- Post on a moving carriage. It holds up a boom that guides an energy chain with an adhesive hose.
- Foot: a steel plate 8 mm thick, accessible from below.
- Head: a boom of 30 x 30 mm slotted profile lies across the top, its underside 143 mm above the plate. It is screwed down from above.
- The boom reaches back, and the chain loads it with about 50 N, 240 mm from the post's axis. Starts and stops try to twist the post.
- A valve block, 60 mm high and 28 wide, is fixed to the post's rear face with two M4 screws 40 mm apart. Its middle is 97 mm above the plate.
- 12 a year.

A solid square bar, 30 x 30 and 143 mm long, is the whole part. It matches the boom's width and gives the valve block a flat face with no bracket. Strength is no issue: 12 N m on that section is under 3 MPa.

The joints decide more. A single central screw would let the boom swing, so foot and head each have two M6 threads, 16 mm apart in the boom's direction. Tipped by 12 N m, the far screw at the foot pulls about 520 N over a 23 mm lever.

All threads are blind, cut straight into the aluminium. The upper M4 thread for the valves lies 26 mm below the top, and the M6 holes there end 20 mm down, so they do not meet. Sawing to length, drilling in a jig, tapping and anodising is all it takes.

CAD program (build123d, mm):

```python
"""Mast."""

from typing import NamedTuple
from build123d import *

Y = Vector(0, 1, 0)
Z = Vector(0, 0, 1)
UPRIGHT = (Align.CENTER, Align.CENTER, Align.MIN)
HANGING = (Align.CENTER, Align.CENTER, Align.MAX)
PITCH = {3: 0.5, 4: 0.7, 5: 0.8, 6: 1, 8: 1.25, 10: 1.5, 12: 1.75}
CORE = {3: 2.5, 4: 3.3, 5: 4.2, 6: 5, 8: 6.8, 10: 8.5, 12: 10.2}
CLEARANCE = {3: 3.4, 4: 4.5, 5: 5.5, 6: 6.6, 8: 9, 10: 11, 12: 14}
COUNTERBORE = {3: 6.5, 4: 8, 5: 10, 6: 11, 8: 15}
HEADS = {  # diameter, height, key
    "Cap": {3: (5.5, 3, 2.5), 4: (7, 4, 3), 5: (8.5, 5, 4), 6: (10, 6, 5), 8: (13, 8, 6)},
    "Button": {4: (7.6, 2.2, 2.5), 5: (9.5, 2.75, 3), 6: (10.5, 3.3, 4), 8: (14, 4.4, 5)},
    "Countersunk": {d: (2.24 * d, 0.62 * d, key) for d, key in ((4, 2.5), (5, 3), (6, 4), (8, 5))},
}
CELL = 40
MAIN_Z = 1055
MAIN_TOP = MAIN_Z + 1.5 * CELL
CARRIAGE_TOP = MAIN_TOP + 2
TOP_T = 8
MAST, MAST_X, MAST_Y = 30, 85, -200
BOOM_Z = 1268


class Holes(NamedTuple):
    """Like holes, entered at `points` along `along`.
    kind: cut (by laser), drill, ream, spot (flat-bottomed; size is the diameter); tap, blind (tapped), sink, cbore (size is the screw's)."""

    kind: str
    size: float
    points: list
    along: Vector
    depth: float
    step: float = 0  # depth of a counterbore
    pitch: float = 0  # of a fine thread


def grid(xs, ys, zs):
    each = lambda v: v if isinstance(v, (list, tuple)) else [v]
    return [Vector(x, y, z) for x in each(xs) for y in each(ys) for z in each(zs)]


def about(middle, *halves):
    """Both sides of the middle, for each half spacing in turn."""
    spots = [middle]
    for half in halves:
        spots = [s + way * half for s in spots for way in (-1, 1)]
    return spots


def aim(point, way):
    """A place whose z points along `way`."""
    return Plane(origin=point, z_dir=way).location


def on(plane, *tables):
    """Holes given in the product's coordinates, as the piece that lies on `plane` has them."""
    local = plane.to_local_coords
    return [h._replace(points=[local(p) for p in h.points], along=local(plane.origin + h.along)) for h in tables]


def blind_depth(size, thread):
    return round(thread + 4 * PITCH[size])


def bore(tables):
    """Cuts the holes in the part that is being built."""
    for h in tables:
        with Locations(*[aim(p, -h.along) for p in h.points]):
            Cylinder((CLEARANCE[h.size] if h.kind in ("sink", "cbore") else h.size) / 2, h.depth, align=HANGING, mode=Mode.SUBTRACT)
            if h.kind == "sink":
                head = HEADS["Countersunk"][h.size][0] / 2
                Cone(0, head, head, align=HANGING, mode=Mode.SUBTRACT)
            if h.kind == "cbore":
                Cylinder(COUNTERBORE[h.size] / 2, h.step, align=HANGING, mode=Mode.SUBTRACT)
            if h.kind == "blind":
                Cylinder(CORE[h.size] / 2, blind_depth(h.size, h.depth), align=HANGING, mode=Mode.SUBTRACT)


MAST_FOOT = grid(MAST_X, about(MAST_Y, 8), CARRIAGE_TOP + TOP_T)
MAST_HEAD = grid(MAST_X, about(MAST_Y, 8), BOOM_Z)
SOLENOID = Vector(MAST_X, MAST_Y - MAST / 2, 1222)
SOLENOID_SCREWS = [SOLENOID + Z * z for z in about(0, 20)]
MAST_AT = Plane((MAST_X, MAST_Y, CARRIAGE_TOP + TOP_T))
MAST_L = BOOM_Z - CARRIAGE_TOP - TOP_T
MAST_HOLES = on(MAST_AT, Holes("blind", 6, MAST_FOOT, Z, 14), Holes("blind", 6, MAST_HEAD, -Z, 16), Holes("blind", 4, SOLENOID_SCREWS, Y, 12))

with BuildPart() as mast:
    Box(MAST, MAST, MAST_L, align=UPRIGHT)
    bore(MAST_HOLES)

result = mast.part
```
